This part closes the back of a 60 mm motor housing in a robot's joint drive, and holds the rotor's rear bearing and an angle sensor. Measured backward from the housing's end face: the housing has a 49.2 mm bore and three M2 threads on a 54 mm circle; the 8 mm shaft runs in an 8 x 14 x 4 bearing that spans from 1 mm inside to 3 mm outside, and ends in a magnet at 3.4 mm; a round sensor board, 28 mm across and 1 thick with two M2 holes 21 mm apart, must lie 0.5 to 1 mm behind that magnet. In two of the nine drives of each robot the same part also carries the inner ring of a 35 x 44 x 5 bearing, whose front face is at 3.5 mm and which takes up to 1 kN; 45 are needed a year, for dry indoor use.

Everything here is concentric: rotor bearing, housing bore, sensor and the outer 35 mm bearing. So I turn it from 6061 bar and drill the screw holes afterwards.

A 3 mm flange closes the housing, and a pilot of 49.16 mm, 1 mm high, centres it in the bore. The 14 mm bearing sits in a bore from the front, behind which a lip with a 12 mm hole lets the shaft's magnet show. The board lies on the floor of a 29 mm recess at 4 mm, which leaves 4.0 - 3.4 = 0.6 mm to the magnet. That floor is 5 mm thick, enough for the board's M2 threads.

The recess's wall is the seat for the large bearing: 35 mm outside, 3 mm thick and 5 mm long, with a 37 mm step that touches only the inner ring. Seven of the nine drives don't need that seat, but one kind of cap is simpler to stock. The three M2 screws are countersunk, so no head stands behind the flange.

The model, in CadQuery:

```python
"""Large end cap. Its axis is z, and backward is -z; the housing's end face lies at z = -45."""

import cadquery as cq

SLIP = 0.04  # a pilot is so much under its bore
SEAT_FIT = 0.02  # N7: the seat of an outer ring of 30 or more is so much under its size; M7, half of it, from 14 on
LEAD_IN = 0.3
THREAD, THREAD_CLEAR = 2, 2.4
SUNK_HEAD = 2.24  # ISO 10642, times the thread
BEARING_OUTSIDE = 14  # MR148
UNIT_D, RING_END, STATOR, STACK = 60, -17.5, 49.2, 12.5
END_TURNS = 3
CAP_T, CAP_BOSS, CAP_BOSS_H = 3, 35, 5
ENCODER_D = 28
ENCODER_HOLES = [(-10.5, 0), (10.5, 0)]

stack_top = RING_END - 10
top = stack_top - STACK - END_TURNS - 2  # where the motor housing meets the end cap
face = top - CAP_T
seat = BEARING_OUTSIDE - SEAT_FIT / 2
pilot = STATOR - SLIP
boss_end = face - CAP_BOSS_H - 0.5


def backward(level):
    """A workplane across the axis, facing backward."""
    return cq.Plane(origin=(0, 0, level), xDir=(1, 0, 0), normal=(0, 0, -1))


# Half a section from corners (diameter, z)
corners = [
    (seat, top + 1), (seat, face - 0.1), (seat - 2, face - 0.1), (seat - 2, face - 1),
    (ENCODER_D + 1, face - 1), (ENCODER_D + 1, boss_end),
    (CAP_BOSS, boss_end), (CAP_BOSS, face - 0.5), (CAP_BOSS + 2, face - 0.5), (CAP_BOSS + 2, face),
    (UNIT_D, face), (UNIT_D, top), (pilot, top), (pilot, top + 1),
]
cap = (
    cq.Workplane("XZ")
    .polyline([(d / 2, z) for d, z in corners])
    .close()
    .revolve(360, (0, 0, 0), (0, 1, 0))
)
cap = cap.faces(">Z").edges().chamfer(LEAD_IN)
cap = cap.faces("<Z").edges(cq.selectors.RadiusNthSelector(-1)).chamfer(LEAD_IN)

# Clearance holes, countersunk
cap = (
    cap.copyWorkplane(cq.Workplane(backward(face)))
    .polarArray((UNIT_D + STATOR) // 2 / 2, 60, 360, 3)
    .cskHole(THREAD_CLEAR, SUNK_HEAD * THREAD, 90)
)

# Tapped holes for the encoder
cap = (
    cap.copyWorkplane(cq.Workplane(backward(face - 1)))
    .pushPoints(ENCODER_HOLES)
    .hole(THREAD)
)

result = cap
```
